Two joints of a welding arm each turn on a main shaft, 1,000 a year in all, which passes up to 1.8 kN m of torque and 1.9 kN m of tilting moment while a 21 mm cable bundle twists through its middle. Measured from its screwed end, it enters a 94 mm pilot bore 8 mm deep and is held there by eleven M10 screws and an 8 mm dowel on a 76 mm circle; an oil seal for a 100 mm track sits at 17 to 29, a gear wheel with an 85 mm bore and a 22 x 14 x 32 key at 63 to 98, two taper roller bearings of 80 mm bore and 29 width fill the ends of 98 to 199, and an M80 x 2 nut, 22 long, follows.

Wheel, bearings and nut slide on from the far end, so the diameters fall in steps: 100 for the seal, 85 for the wheel, 80 for bearings and thread. The shoulder at 63 mm takes the wheel, the bearing rests on the wheel's hub, and the nut sets the preload. The wheel's seat ends 0.5 mm short of the hub, so the bearing clamps the wheel and not the step.

A 50 mm bore gives the cables room to twist. The weakest place is the key slot, 9 mm deep. Taken as a tube 67 mm across, 1.9 kN m bends it with 1,900,000 / 20,400 = 93 MPa, and the torque adds 44 MPa of shear, little for 42CrMo4.

I turn it from tube. The seal's track is induction hardened and ground, and a 20° cone leads it into the lip. The wheel's seat is 85.07 mm, so a press fit shares the reversing torque with the key.

The part in FreeCAD (millimetres):

```python
"""Main shaft. Its screwed end lies on z = -37 and the nut's end on z = 184, so a place measured from the screwed end is z + 37."""

import math

import FreeCAD as App
import Part
from FreeCAD import Vector

LEAD = 0.6  # lead-in chamfer of seats and spigots
TIGHT = 0.02  # interference of a press fit
HUB_TIGHT = 0.035  # half the interference of the wheel on this shaft: the fit shares the reversing torque with the key
SLIP = 0.04  # play of a spigot
REAMER_ROOM = 0.6  # of drilled hole under a reamer
SEAL_LEAD = 20  # degrees, of the cone that leads a shaft into a lip seal, DIN 3760
PITCH = 1.5  # M10


def circle_of(count, diameter):
    angles = [math.radians(360 * k / count) for k in range(count)]
    return [(diameter / 2 * math.cos(a), diameter / 2 * math.sin(a)) for a in angles]


def section(profile):
    """The half section of a round piece, from (diameter, z) points."""
    points = [Vector(d / 2, 0, z) for d, z in profile]
    return Part.Face(Part.makePolygon(points + points[:1]))


def turn(profile):
    return section(profile).revolve(Vector(0, 0, 0), Vector(0, 0, 1), 360)


def hole(spot, d, depth, drill, room):
    """A hole up from the screwed end, with the drilled hole that goes on above it."""
    end = depth + room
    tool = turn([(0, 0), (d, 0), (d, depth), (drill, depth), (drill, end), (0, end + 0.3 * drill)])
    return tool.translated(Vector(spot[0], spot[1], SHAFT_END))


WHEEL_START = 26
CASE_DEPTH = 61
BEARING_BORE, MAIN_SPAN = 80, 101  # 32016, back to back
SEAL_BORE = 100
SHAFT_END = -37
SHAFT_BORE = 50
SHAFT_CIRCLE = 76
SHAFT_PILOT = 94
NUT_Z = CASE_DEPTH + MAIN_SPAN
NUT_LENGTH = 22
NUT_END = NUT_Z + NUT_LENGTH
KEY_WIDTH, KEY_LENGTH, KEY_SHAFT, KEY_DEPTH = 22, 32, 85, 9  # DIN 6885 A; depth of its slot in the shaft
OUTPUT_KEY_Z = 43.5
SHAFT_DOWEL, *SHAFT_SCREWS = circle_of(12, SHAFT_CIRCLE)

pilot = SHAFT_PILOT - SLIP
track = SEAL_BORE - SLIP
wheel_seat = KEY_SHAFT + 2 * HUB_TIGHT
bearing_seat = BEARING_BORE + TIGHT
cone_start = SHAFT_END + 8
cone_end = round(cone_start + (track - pilot) / 2 / math.tan(math.radians(SEAL_LEAD)), 1)
shoulder = CASE_DEPTH - 0.5
bore_lead = 2

outside = [
    (pilot - 2 * LEAD, SHAFT_END),
    (pilot, SHAFT_END + LEAD),
    (pilot, cone_start),
    (track, cone_end),
    (track, WHEEL_START - LEAD),
    (track - 2 * LEAD, WHEEL_START),
    (wheel_seat, WHEEL_START),
    (wheel_seat, shoulder - LEAD),
    (wheel_seat - 2 * LEAD, shoulder),
    (bearing_seat, shoulder),
    (bearing_seat, NUT_Z - 6),
    (BEARING_BORE, NUT_Z - 6),
    (BEARING_BORE, NUT_END - LEAD),
    (BEARING_BORE - 2 * LEAD, NUT_END),
]
inside = [
    (SHAFT_BORE + 2 * bore_lead, SHAFT_END),
    (SHAFT_BORE, SHAFT_END + bore_lead),
    (SHAFT_BORE, NUT_END - bore_lead),
    (SHAFT_BORE + 2 * bore_lead, NUT_END),
]
shaft = turn(outside + inside[::-1])

# Key slot, open toward +x
r = KEY_WIDTH / 2
floor = KEY_SHAFT / 2 - KEY_DEPTH
low = OUTPUT_KEY_Z - (KEY_LENGTH - KEY_WIDTH) / 2
high = OUTPUT_KEY_Z + (KEY_LENGTH - KEY_WIDTH) / 2
outline = Part.Wire([
    Part.Arc(Vector(floor, r, high), Vector(floor, 0, high + r), Vector(floor, -r, high)).toShape(),
    Part.LineSegment(Vector(floor, -r, high), Vector(floor, -r, low)).toShape(),
    Part.Arc(Vector(floor, -r, low), Vector(floor, 0, low - r), Vector(floor, r, low)).toShape(),
    Part.LineSegment(Vector(floor, r, low), Vector(floor, r, high)).toShape(),
])
key_slot = Part.Face(outline).extrude(Vector(KEY_DEPTH + 0.5, 0, 0))

tapped = [hole(spot, 10, 24, 10 - PITCH, 2 * PITCH) for spot in SHAFT_SCREWS]
reamed = hole(SHAFT_DOWEL, 8, 12, 8 - 0.2, REAMER_ROOM)

result = shaft.cut([key_slot] + tapped + [reamed])
Part.show(result)
```
